A wall keeps road spray out of a robot's computer room, and lets filtered cooling air in. Two a year.

Datum: centre of the base's end wall, on its outer face; x to the right as one looks outwards, z above the ground, in mm.

- The end wall has an opening 200 wide from z 240 to 284, which must be covered. M4 threads at x ±114, z 243 and 284.
- A shell frame, 26 out from the wall, takes a 6 mm foam seal from z 374 to 391, squeezed to 4.
- The shell's flanks are at x ±207. Mud guards lie beyond x ±174 up to z 300, and beyond ±200 up to z 342.
- A scanner shelf lies below z 232.
- The end wall's own M6 screws at x ±149, z 286 have heads 10.5 across and 3.3 high, which the sheet must pass.
- Air inlet: 290 x 46, centred at z 335. Its filter frame is held at x ±158 by M4 screws from the room's side.
- Cables in 10 mm grommets: (10, 258), (-182, 320), (-182, 345).

The wall and the seal lie in two planes, so the part is one sheet of 2 mm aluminium 5052 with two bends. It stands flat on the end wall, steps outwards at z 370, and turns up again into a lip whose face is 22 mm out. That leaves the seal its 4 mm.

Its outline widens upwards as the neighbours allow. It is 260 mm wide over the opening, 347 mm at the top plate, 399 mm between the mud guards and 412 mm at the lip, 1 mm from each flank.

The inlet is cut as three windows with bars 3 mm wide between them, which keep the thin sheet together. They leave about 13,000 mm², so 100 m³/h passes at roughly 2 m/s. Two self-clinching M4 nuts hold the filter, which then comes off from the room's side with nobody behind the sheet. The bulkhead is laser-cut, bent and powder-coated.

The part in CadQuery (millimetres):

```python
"""Front bulkhead. x and z are the brief's; y runs outwards from the robot's middle, and the end wall's outer face is at y = 385."""

import cadquery as cq

grommet_d = 10
plate_t = 4
chassis_top = 300
chassis_x = 190
chassis_y = 385
wall_z1 = chassis_top - plate_t
box_t = 2
scanner_z = 232
skin = 5
shell_y = 420
shoulder_z = 314
flank_x = 212
mouth_z = 365
mouth_frame_w = 26
bulkhead_x, bulkhead_step_z, bulkhead_lip_z = flank_x - skin - 1, mouth_z + 5, (mouth_z + 9, mouth_z + mouth_frame_w)
inlet_size = (290, 46)
inlet_z = 335
mat_lap = 4
gasket_gap = 4
CLEAR = {2: 2.4, 2.5: 2.9, 3: 3.4, 4: 4.5, 5: 5.5, 6: 6.6, 8: 9, 2.9: 3.3, 4.2: 4.6}
CLINCH = {4: 5.4, 5: 6.4}  # holes for self-clinching nuts
PAIR = (1, -1)

bulkhead_screws = [(s * 114, z) for s in PAIR for z in (243, 284)]
bulkhead_ways = [(10, scanner_z + 26), (-182, 320), (-182, 345)]  # the scanner's network, the bumper's lead, the scanner's supply
filter_screws = [(s * (inlet_size[0] / 2 + mat_lap + 9), 0) for s in PAIR]


def bulkhead():
    """It shuts the computers' room off from the road: it covers the end wall's opening, and steps out to seal against the mouth frame."""
    y, t, lip, step, top = chassis_y, box_t, shell_y - skin - plate_t - gasket_gap, bulkhead_step_z, bulkhead_lip_z[1]
    right = [(130, scanner_z + 2), (130, wall_z1 - 3), (chassis_x - 16.5, wall_z1 - 3), (chassis_x - 16.5, chassis_top + 0.5), (chassis_x + 9.5, chassis_top + 0.5),
        (chassis_x + 9.5, shoulder_z + 29), (bulkhead_x, shoulder_z + 29), (bulkhead_x, top)]
    near = cq.selectors.NearestToPointSelector
    front = (
        cq.Workplane("XZ")
        .polyline(right + [(-u, v) for u, v in reversed(right)])
        .close()
        .extrude(-shell_y)
        .faces("<Z")
        .edges("|Y")
        .fillet(4)
    )
    return (
        cq.Workplane("YZ")
        .polyline([(y, scanner_z), (y + t, scanner_z), (y + t, step), (lip, step), (lip, top), (lip - t, top), (lip - t, step + t), (y, step + t)])
        .close()
        .extrude(bulkhead_x, both=True)
        .edges(near((0, y + t, step)) + near((0, lip - t, step + t)))
        .fillet(t)
        .edges(near((0, lip, step)) + near((0, y, step + t)))
        .fillet(2 * t)
        .intersect(front)
        .copyWorkplane(cq.Workplane("XZ", origin=(0, y, 0)))
        .pushPoints(bulkhead_screws)
        .hole(CLEAR[4], t)
        .pushPoints(bulkhead_ways)
        .hole(grommet_d, t)
    )


inlet = (
    cq.Sketch()
    .rarray(inlet_size[0] / 3 + 1, 1, 3, 1)
    .rect(inlet_size[0] / 3 - 2, inlet_size[1])
    .reset()
    .vertices()
    .fillet(4)
)

result = (
    bulkhead()
    .copyWorkplane(cq.Workplane("XZ", origin=(0, chassis_y, inlet_z)))
    .placeSketch(inlet)
    .cutBlind(-box_t)
    .pushPoints(filter_screws)
    .hole(CLINCH[4], box_t)
)
```
